This propeller lifts one corner of a 32 g quadcopter and turns anticlockwise seen from above. Heights are from the top face of the motor can, on the shaft's axis.

- Shaft: plain, 0.8 mm diameter, standing 6.0 mm out of the can.
- Below: the motor's collar ends at 0.8 mm and the struts at 1.7 mm.
- Around it: a ring with a bore of at least 31.6 mm; its lip ends at 6.4 mm. The blades must stay below the lip.
- Thrust: 0.08 N in a hover and at least 0.15 N at full throttle, where the motor gives 0.8 mN m at 40,000 rpm.
- It must stay on in flight, yet the owner pulls it off by hand without drawing the motor out.
- Blades meet furniture now and then.
- Quantity: 400,000 a year.

Thin blades that hit furniture call for a tough plastic, so this is PA6, injection moulded. At 40,000 rpm the tips run at 63 m/s. Even a blade of constant section would then carry only about 1130 x 63² / 2 = 2.2 MPa at its root.

Four blades reach 30 mm across, which leaves 0.8 mm or more to the ring. They twist from about 46 degrees near the hub to 25 at the tip and are 0.65 mm thick in the middle. I estimate 0.16 N at full throttle, to be tested.

The hub is 6.4 mm across and starts 0.5 mm above the collar. It is cored to a 0.7 mm wall round a 2.2 mm boss, which avoids a thick lump.

Three flats in the bore guide the shaft. They step in to 0.7 mm over the last 1.7 mm, where they yield and grip; the estimated pull-off force is 20 N.

The model, in build123d:

```python
"""Propeller CCW. z = 0 is the hub's underside, 1.3 mm above the top face of the motor can."""

import math
from build123d import *

DRAFT = 1.0
FINE_DRAFT = 0.6
MOTOR_L = 16.0
SHAFT_D = 0.8
SHAFT_OUT = 6.0
MOTOR_Z = 2.4
MOTOR_TOP = MOTOR_Z + MOTOR_L
LEAD_IN = 0.3
PROP_Z, HUB_D, HUB_H, DOME_H = 19.7, 6.4, 7.3, 2.3
HUB_WALL, HUB_BOSS_D, VENT_D = 0.7, 2.2, 0.5
PROP_BORE, BORE_CORNERS, GRIP_L, BORE_L = SHAFT_D - 0.1, 1.0, 1.7, MOTOR_TOP + SHAFT_OUT - PROP_Z
BLADES, BLADE_T, BLADE_EDGE = 4, 0.65, 0.25
BLADE = [
    (2.0, (1.0, 4.6), (-1.4, 0.6), 0.2),
    (4.5, (1.9, 4.5), (-1.8, 0.7), 0.4),
    (7.0, (2.5, 4.3), (-1.9, 1.0), 0.45),
    (9.5, (2.3, 3.9), (-1.8, 1.3), 0.4),
    (12.0, (1.8, 3.5), (-1.6, 1.6), 0.3),
    (14.9, (1.2, 3.0), (-1.4, 1.8), 0.2),
]
UP = (Align.CENTER, Align.CENTER, Align.MIN)


def lean(height, angle=DRAFT):
    return height * math.tan(math.radians(angle))


def camber_line(row):
    """Leading edge, middle and trailing edge of a blade section, and the way square to its chord."""
    x, lead, trail, camber = row
    a, b = Vector(x, *lead), Vector(x, *trail)
    up = Vector(1, 0, 0).cross(a - b).normalized()
    return a, (a + b) / 2 + up * camber, b, up


def blade_section(row):
    a, middle, b, up = camber_line(row)
    edge, belly, ahead = up * BLADE_EDGE, up * BLADE_T / 2, (a - b).normalized() * BLADE_EDGE
    arcs = [(a + edge, middle + belly, b + edge), (b + edge, b - ahead, b - edge), (b - edge, middle - belly, a - edge), (a - edge, a + ahead, a + edge)]
    return Face(Wire([Edge.make_three_point_arc(*arc) for arc in arcs]))


r, boss, shoulder = HUB_D / 2, HUB_BOSS_D / 2, HUB_H - DOME_H
slope = lean(shoulder, FINE_DRAFT)
with BuildPart() as blade:
    loft([blade_section(row) for row in BLADE])
with BuildPart() as prop:
    with BuildSketch(Plane.XZ):
        with BuildLine():
            Polyline((0, HUB_H), (0, 0), (r, 0), (r - slope, shoulder))
            EllipticalCenterArc((0, shoulder), r - slope, DOME_H, start_angle=0, arc_size=90)
        make_face()
    revolve(axis=Axis.Z)
    with PolarLocations(0, BLADES):
        add(blade.part)
    # the hub is cored from below, round a boss for the shaft
    with BuildSketch(Plane.XZ) as pocket:
        Polygon((boss, 0), (r - HUB_WALL, 0), (r - HUB_WALL - slope, HUB_H - 1.6), (boss + slope, HUB_H - 1.0), align=None)
        fillet(pocket.vertices().sort_by(Axis.Y)[-2:], 0.4)
    revolve(axis=Axis.Z, mode=Mode.SUBTRACT)
    for flats, depth in ((SHAFT_D, BORE_L - GRIP_L), (PROP_BORE, BORE_L)):
        with BuildSketch():
            Circle(BORE_CORNERS / 2)
            RegularPolygon(flats / 2, 3, major_radius=False, mode=Mode.INTERSECT)
        extrude(amount=depth, mode=Mode.SUBTRACT)
    Cylinder(VENT_D / 2, HUB_H, align=UP, mode=Mode.SUBTRACT)
    Cone(SHAFT_D / 2 + LEAD_IN, SHAFT_D / 2, LEAD_IN, align=UP, mode=Mode.SUBTRACT)

result = prop.part
```
